The links of our plate lift work in pairs, one link either side of the mechanism. If one leads the other, the table tilts. This part joins a pair and keeps the two in step.

The links' inner faces must be 31.7 mm apart. Each link is 5 mm thick and has a 3.4 mm hole for an M3 × 10 button-head screw from outside. A control arm swings on a pivot 18 mm away along the link, and its end reaches 7.1 mm from that pivot. An off-centre plate can put the pair's whole cross load, 44 N, on one link. There are two pairs in a unit, so 400 a year. Spills can reach it.

What matters here is length and square ends, because the end faces set the links' spacing and hold them parallel. A round bar faced on a lathe gives both, so I turn it from aluminium to 31.7 mm long, then tumble and anodise it.

The diameter is 8 mm. Around an M3 thread that leaves a shoulder 2.5 mm wide for the link to seat on. The tie's surface is then 14 mm from the arm's pivot, well clear of the 7.1 mm that the arm's end reaches.

Each end has an M3 thread 7 mm deep, with its core drilled to 8.5 mm. The screw passes 5 mm of link and enters 5 mm, so it clamps before it bottoms. Nearly 15 mm in the middle stays solid.

The model, in OpenSCAD:

```openscad
// Link tie.

$fn = 96;

BAR_W = 30;
PLAY = 0.1;
TIE_D = 8;
TIE_TAP = 7;
BUSH_FLANGE = [9.5, 0.75];
LINK_Y = BAR_W / 2 + PLAY + BUSH_FLANGE[1];
M3 = [3, 0.5];  // diameter, pitch
eps = 0.01;

// A hole down from z = 0.
module drill(d, depth) {
    translate([0, 0, -depth])
        cylinder(d = d, h = depth + eps);
}

// A blind thread, its core drilled three pitches deeper.
module tap(thread, depth) {
    d = thread[0];
    pitch = thread[1];
    drill(d, depth);
    drill(d - pitch, depth + 3 * pitch);
}

module tie() {
    difference() {
        cylinder(d = TIE_D, h = 2 * LINK_Y, center = true);
        for (a = [0, 180])
            rotate([a, 0, 0])
                translate([0, 0, LINK_Y])
                    tap(M3, TIE_TAP);
    }
}

tie();
```
